- Hangs a trolley's sprung towing shoe from the frame and passes the pull on.
- Datum: axis of the vehicle's tow pin; y along the way, z from the floor.
- Frame: two 50 mm square tubes across, their facing sides at y ±120, z 442 to 492.
- Shoe: on four rubber buffers, 50 mm in diameter, at x ±32, y ±45; their tops are at z 396 and have M10 threads.
- The raised pin reaches z 380. The trolley can sink 10 mm on its castors.
- Load: 660 N along y at z 361; knocks of an estimated 1.4 kN.
- Bolts are tightened from above.
- Indoors. Needed: 200 a year.

The buffers' tops lie 46 mm below the tubes, so something must bridge that height and carry the pull both ways. A stirrup does it in one piece: a 240 mm floor with a leg at each end, lying flat against the tubes. The legs are 81 mm high and overlap the tubes by 35 mm, enough for welds.

S235 of 6 mm is used, 120 mm wide so that the buffers (114 mm across) are fully backed. At 660 N each leg, taken as free below the tube, sees 330 × 43 / 720 = 20 MPa. The floor sees 660 × 38 / 2 / 588 = 21 MPa at the bolt holes. A 1.4 kN knock roughly doubles both, to under 90 MPa even if they add.

With the trolley fully sunk, the floor still clears the pin by 6 mm. Four 11 mm holes take the M10 bolts. The piece is laser-cut, bent twice to an 8 mm inside radius, welded in and painted with the trolley.

The model, in CadQuery:

```python
"""Tow catch. Here z = 0 is its underside, which hangs 396 mm above the ground; x and y are the brief's."""

import cadquery as cq


def grid(across, along, x=0, y=0):
    return [(x + i * across / 2, y + k * along / 2) for i in (1, -1) for k in (-1, 1)]


CLEAR = {3: 3.4, 4: 4.5, 5: 5.5, 6: 6.6, 8: 9, 10: 11}
TUBE = 50
HANGER_Z, HANGER_L = 467, 290
SHOE_Z = 356
SHOE_T = 10
BOBBIN, BOBBINS = (50, 30), grid(64, 90)  # four rubber buffers in shear, 300 N/mm together
CATCH_Z, CATCH_W, CATCH_T = SHOE_Z + SHOE_T + BOBBIN[1], 120, 6
BEND = 8  # inside radius

reach, high = (HANGER_L - TUBE) / 2, HANGER_Z + 10 - CATCH_Z

inside = (
    cq.Workplane("XY", origin=(0, 0, CATCH_T))
    .box(CATCH_W, 2 * (reach - CATCH_T), high, centered=(True, True, False))
    .edges("|X and <Z")
    .fillet(BEND)
)
catch = (
    cq.Workplane("XY")
    .box(CATCH_W, 2 * reach, high, centered=(True, True, False))
    .edges("|X and <Z")
    .fillet(BEND + CATCH_T)
    .cut(inside)
    .faces("<Z")
    .workplane(origin=(0, 0, 0))
    .pushPoints(BOBBINS)
    .hole(CLEAR[10])
)

result = catch
```
